- Keeps a wearer's ankle off the metal side of a foot brace.
- Datum: ankle axis, x forward, z up, on the metal's inner face.
- The metal tab is 62 mm wide down to z = -39; below that its front edge sweeps forward, at a 20 mm radius, into a low rib, which it reaches at x = 49, z = -59; the rib alone needs no cover. The tab's top edge is at z = -14, and at z = -73.5 it starts to curve under the foot, where another lining takes over. A slot 48 mm long and 11 mm high goes through the tab, centred at z = -23.
- Above the tab, a round cap of 13 mm sits on the ankle axis, 0.7 mm behind the tab's face.
- Three screw heads, 9.5 mm across and 2.75 mm high, at x = -15.5, 0, 15.5 and z = -35.
- A flat lead, 0.3 mm thick, runs up the tab at x = -26 to a grommet at z = -38 and must be covered. The grommet's lip is 6.4 mm across and stands 0.8 mm off the metal.
- Contact with sock and skin, sweat, rubbing at each step.
- Needed: 2 a year.

Soft contact over hard edges and screw heads calls for foam, and a flat piece can be cut from sheet and glued on.

The thickness follows from the screw heads. They stand 2.75 mm high, so 5 mm leaves them 2.25 mm below the surface. Three 11 mm holes let the foam lie flat around them. The grommet has no hole: there the foam must give by 1.1 mm, for lip and lead.

The pad is 64 mm wide, 1 mm over the tab on each side, so the tab's upright edges are covered. Below z = -45 the front edge sweeps out from under the pad, and is bare down to the rib at z = -59. That is a miss, as the hard edge can rub the foot there. The pad's front edge must follow the sweep from z = -39, 1 mm outside it and so at a 19 mm radius, as far as x = 49, and run straight down from there. The pad starts at z = -73.5, where the other lining ends, and so hides the lead along its whole way up the tab. At the top it runs on to z = 5, which is 19 mm above the metal. There it covers the tab's upper edge and most of the cap on the ankle axis. The upper corners have a 15 mm radius, so that no corner digs in or catches. The foam above the metal is not glued, and the strip of metal between the slot and the tab's top edge is only 3.5 mm high, so peeling would start there. Contact adhesive must therefore cover both faces right up to the tab's top edge.

The model, in FreeCAD:

```python
"""Ankle pad.

Drawn flat, from the ankle axis: x points forward and y up. The face at z = 0 meets the ankle, the one at z = 5 is glued to the metal.
"""

import FreeCAD as App
import Part
from FreeCAD import Vector

ANKLE_HEIGHT = 92  # ankle axis above the footplate's underside
FOOT_SCREW_PITCH = 15.5
FOOT_SCREW_Z = -35
TAB_T, SOLE_BEND_R = 3.04, 15.5  # the metal's thickness, and the inside radius of its bend under the foot
PAD_W, PAD_TOP, PAD_T, PAD_R = 64, 5, 5, 15
FOOT_SCREWS = [(k * FOOT_SCREW_PITCH, FOOT_SCREW_Z) for k in (-1, 0, 1)]
BEND_TOP = TAB_T + SOLE_BEND_R - ANKLE_HEIGHT

# it runs down to the lining under the foot, and covers the flat lead
pad = Part.makeBox(PAD_W, PAD_TOP - BEND_TOP, PAD_T, Vector(-PAD_W / 2, BEND_TOP, 0))
top_corners = [
    e for e in pad.Edges
    if e.BoundBox.ZLength > PAD_T / 2 and abs(e.CenterOfMass.y - PAD_TOP) < 0.01
]
pad = pad.makeFillet(PAD_R, top_corners)

for x, y in FOOT_SCREWS:
    pad = pad.cut(Part.makeCylinder(5.5, PAD_T + 2, Vector(x, y, -1)))  # room for the screw heads

result = pad
Part.show(result)
```
